- Stiff base of the padded rest on which a child leans chest and forearms while walking in a gait trainer.
- Datum: centre of the child's chest, on the board's underside; x sideways, y rearward.
- Foam is glued on top and a 1 mm cover is stretched over it; air must get in and out of the foam.
- Two support blocks below, centred at x = ±198, y = −175, each with four screws on a 56 mm square.
- A chest shell of 125 mm inner radius is fixed below by five screws on a 143 mm radius, at 0, ±20 and ±55° from straight ahead.
- Two strap holders have one screw each, at x = ±118, y = −219.
- Screws are 4.2 x 13 mm tapping; the flanges are 5 mm thick, 4 mm at the strap holders.
- Forearm support is wanted to about 300 mm each side.
- Load 200 N anywhere. 100 boards a year.

Birch plywood takes tapping screws directly and is routed to any outline without a tool, so it suits this wide, flat piece. Varnish seals it.

The outline is 628 x 248 mm with 69 mm corners. A 126 mm radius cut-out follows the chest, 1 mm back from the shell to leave room for the cover.

At 9 mm thick, the board gives each screw 8 or 9 mm of thread without letting it into the foam. Fifteen 3 mm pilot holes place the screws.

Twenty 44 mm holes let the foam breathe. They leave about 75 mm of wood at the weakest section, 40 mm from the middle. With 200 N right on it, between the supports, that section sees 19 Nm / 1,010 mm³ = 19 MPa.

The part in CadQuery (millimetres):

```python
"""Pad board."""

from math import cos, radians, sin
import cadquery as cq

SIDES = (-1, 1)  # the child's right, then left
POST_X = 198
POST_Y = 280
PAD_W = 630
PAD_Y = (190, 440)
BOARD_T, COVER_T = 9, 1
CHEST_Y = 455
CHEST_R = 125
CHEST_SCREWS = [((CHEST_R + 18) * sin(radians(a)), CHEST_Y - (CHEST_R + 18) * cos(radians(a))) for a in (-55, -20, 0, 20, 55)]
KEEPER_X, KEEPER_Y, PAD_SCREW_PITCH = 118, 222, 56


def grid(across, along):
    return [(a * across / 2, b * along / 2) for a in SIDES for b in SIDES]


def from_point(origin, points):
    """Points seen from above, measured from the board's own origin."""
    return [(y - origin[0], z - origin[1]) for y, z in points]


def pad(inset, thickness):
    """The arm pad from above, about the middle of the chest."""
    top = PAD_Y[1] - inset - CHEST_Y
    chest = cq.Workplane("XY").circle(CHEST_R + inset).extrude(thickness)
    return (
        cq.Workplane("XY")
        .center(0, sum(PAD_Y) / 2 - CHEST_Y)
        .rect(PAD_W - 2 * inset, PAD_Y[1] - PAD_Y[0] - 2 * inset)
        .extrude(thickness)
        .edges("|Z")
        .fillet(70 - inset)
        .cut(chest)
        .edges("|Z")
        .edges(cq.selectors.BoxSelector((-CHEST_R - 5, top - 1, -1), (CHEST_R + 5, top + 1, thickness + 1)))
        .fillet(40 - inset)
    )


PAD_SCREWS = [(s * POST_X + x, POST_Y + y) for s in SIDES for x, y in grid(PAD_SCREW_PITCH, PAD_SCREW_PITCH)]
KEEPER_SCREWS = [(s * KEEPER_X, KEEPER_Y + 14) for s in SIDES]
PAD_VENT_D, PAD_VENTS = 44, [(27, 226), (80, 226), (54, 276), (128, 290), (270, 243), (272, 318), (262, 380), (200, 356), (206, 408), (152, 342)]  # let the foam breathe

board = (
    pad(COVER_T, BOARD_T)
    .faces(">Z")
    .workplane(origin=(0, 0, BOARD_T))
    .pushPoints(from_point((0, CHEST_Y), PAD_SCREWS + CHEST_SCREWS + KEEPER_SCREWS))
    .hole(3)
    .faces(">Z")
    .workplane(origin=(0, 0, BOARD_T))
    .pushPoints(from_point((0, CHEST_Y), [(s * x, y) for x, y in PAD_VENTS for s in SIDES]))
    .hole(PAD_VENT_D)
)

result = board
```
